The lid of our equipment case must lift straight off without tools, yet stay put while it's closed. I'd like you to design the case's half of the hinge; there are two on a case, so 300 a year. At the case's other end, two draw latches hold the lid.

The lid brings a bead 18 mm wide. When shut, it hangs between 6.5 and 24.5 mm out from the case's end panel, with its underside 290 mm above ground. Your part sits on the panel's outer face and is held by two M4 button-head screws, 22 mm apart, at height 297 mm. They go into an aluminium rail behind the panel. The panel is 4 mm ASA, and the rail backs it only from 284 mm upward. The heads stand 2.2 mm high and take a 2.5 mm key. The lid weighs 3 kg, and a jolt on the road puts 45 N on one hinge. It lives outdoors and gets knocked.

A bead that drops into an open trough gives a hinge with no pin, and the lid lifts straight out. The trough has one section throughout, so it's a 6063-T6 extrusion sawn into 40 mm lengths.

The trough's floor lies at 290 mm and runs from 4 to 25 mm out from the panel. The outer lip rises 10 mm and leans outward, which guides the bead in. The back plate is 4 mm thick, so the screw heads end 6.2 mm out, just short of the bead.

Those heads lie inside the trough, where the lip would block the key. I drill the 4.5 mm holes through plate and lip in one pass: the screw is laid in from above and the key reaches it through the lip. Round holes would leave only 300 − 297 − 2.25 = 0.75 mm of lip above them, which a hard knock can dent into the key's way. So in the lip I mill them open to the top, as slots 4.5 mm wide.

The plate runs down to 272 mm, but the panel can give below the rail, so I count the lever only from 284 mm. A 45 N load, 15.5 mm out, then pulls the two screws with 45 × 15.5 / 13 = 54 N together, which is little for M4. The solid slant under the floor carries the load into the plate.

The trough alone doesn't surely keep the lid put on the road. Only its weight, about 15 N on the two hinges together, holds this end down, and the latches at the other end can't. A rebound that lifts the bead 10 mm frees it. So I ask the case's designer for a draw latch at this end too, screwed to the rail between the hinges, worked by hand and good for 2 × 45 = 90 N. I ask the lid's designer for its catch, and for a bead that keeps clear of the latch. Without them the need to stay put isn't met.

The model, in FreeCAD:

```python
"""Lid hinge. The case's half of a lift-off hinge: the lid's bead drops into the trough."""

import FreeCAD as App
import Part
from FreeCAD import Vector

FITTING_Z = 297  # height of the two screws above ground
LID_HINGE_L = 40
LID_SCREW_Y = 11
LID_HINGE_SECTION = [(0, 306), (4, 306), (4, 290), (25, 290), (29, 300), (34, 300), (34, 282), (16, 282), (4, 272), (0, 272)]
X = Vector(1, 0, 0)
Y = Vector(0, 1, 0)


def span(half, middle=0):
    return (middle - half, middle + half)


def outline(points):
    return Part.Face(Part.makePolygon(points + points[:1]))


def hole(start, way, d):
    return Part.makeCylinder(d / 2, way.Length, start, way)


def slot(x, y, z, top, d):
    r = d / 2
    left, right = Vector(x - r, y, z), Vector(x + r, y, z)
    top_left, top_right = Vector(x - r, y, top), Vector(x + r, y, top)
    return Part.Face(Part.Wire([
        Part.Arc(left, Vector(x, y, z - r), right).toShape(),
        Part.LineSegment(right, top_right).toShape(),
        Part.LineSegment(top_right, top_left).toShape(),
        Part.LineSegment(top_left, left).toShape(),
    ]))


hinge = outline([Vector(-LID_HINGE_L / 2, y, z) for y, z in LID_HINGE_SECTION]).extrude(X * LID_HINGE_L)
for x in span(LID_SCREW_Y):
    hinge = hinge.cut(hole(Vector(x, 0, FITTING_Z), Y * 10, 4.5))
for x in span(LID_SCREW_Y):  # the key's slots in the lip, open at its top
    hinge = hinge.cut(slot(x, 10, FITTING_Z, FITTING_Z + 10, 4.5).extrude(Y * 30))

result = hinge
Part.show(result)
```
